The thumb drive of a hand exoskeleton is set to the patient's thumb by turning its frame on a mounting plate, then locking it. You are designing the piece that the two locking screws bear on.

From the pivot screw, the second screw stands 10 mm away. Both are countersunk M3, 12 mm long, and thread into the plate below, which is 4 mm thick. Between lies the frame's flat sole, 4 mm thick and 15 mm wide. It has a 3.4 mm hole at the pivot and a 3.4 mm wide arc slot round it, so that it turns 20° each way while the screws stay still.

The heads should lie flush, as the area is wiped and hands pass close by. Once locked, the joint must hold 0.5 N m. 100 a year.

Without this piece, the second screw's 6.7 mm countersunk head would have to seat in a moving slot only 3.4 mm wide. The strip gives both heads a proper seat and spreads their clamp force along the frame's sole.

It is a plain piece of 6061, milled 3 mm thick. The countersinks take 1.7 mm and leave 1.3 mm under the heads. With 3 mm of strip and 4 mm of sole, a 12 mm screw still has 5 mm left: 4 mm fill the plate's thread, and the tip stands out 1 mm underneath. The width is 8 mm, just enough round a 6.8 mm countersink, and the ends are fully rounded, so there are no corners to catch a glove. Overall it is 19 mm long.

Holding 0.5 N m at 10 mm takes 50 N of friction. An M3 screw at 1 N m clamps with about 1.6 kN, which gives some 250 N, so smooth faces will do.

The model, in CadQuery:

```python
"""Swivel strip."""

import cadquery as cq

SWIVEL_R = 10
STRIP_W, STRIP_T = 8, 3
SUNK = {3: (3.4, 6.8), 4: (4.5, 9.1), 5: (5.5, 11.3)}

hole, mouth = SUNK[3]

result = (
    cq.Workplane("XY")
    .center(0, SWIVEL_R / 2)
    .slot2D(SWIVEL_R + 1 + STRIP_W, STRIP_W, 90)
    .extrude(STRIP_T)
    .faces(">Z")
    .workplane(origin=(0, 0, STRIP_T))
    .pushPoints([(0, 0), (0, SWIVEL_R)])
    .cskHole(hole, mouth, 90)
)
```
